Each of a robot's five toothed belts is tightened by an M3 screw that draws a sliding plate along its slots. This part is the fixed anchor that the screw's head pulls against. Its datum is the face that the plate slides on. Two M3 threads, at least 8 mm deep, lie in that face, 8 mm to each side of the pulling screw's line. The screw runs 3 mm above the face and is 20 mm long. Four have a 5.5 mm cap head; the fifth has a hexagon head, which stands free past the face's end. The plate's edge is 5 mm from the block and moves 2 mm either way. The pull is 800 N at most, until the plate is clamped. With five in every robot, that makes 2,500 a year.

At 2,500 a year and with no precise faces, this should cost little more than its drilling. I saw it from 10 mm square 6061 bar, 24 mm long, and drill three 3.4 mm holes in a jig.

The two upright holes are 16 mm apart, and M3 × 16 screws through 10 mm of height get 6 mm of thread. The cross hole is 3 mm up, so a cap head clears the face below by 0.25 mm and can turn. Of that screw's 20 mm, 10 mm lie in the block and 5 mm in the gap, which leaves 5 mm in the plate.

As a beam between its two screws the block bends with 800 × 16 / 4 = 3,200 N mm. Across the drilled middle that is about 29 MPa, far below what 6061-T6 bears.

The model, in CadQuery:

```python
"""Tension block."""

import cadquery as cq

PLATE_T = 6
TENSIONER = dict(length=10, width=24, height=10, screws=16)

result = (
    cq.Workplane("XY")
    .box(TENSIONER["length"], TENSIONER["width"], TENSIONER["height"], centered=(True, True, False))
    # screws
    .faces(">Z")
    .workplane(origin=(0, 0, 0))
    .pushPoints([(0, -TENSIONER["screws"] / 2), (0, TENSIONER["screws"] / 2)])
    .hole(3.4)
    # pull
    .faces(">X")
    .workplane(origin=(0, 0, PLATE_T / 2))
    .hole(3.4)
)
```
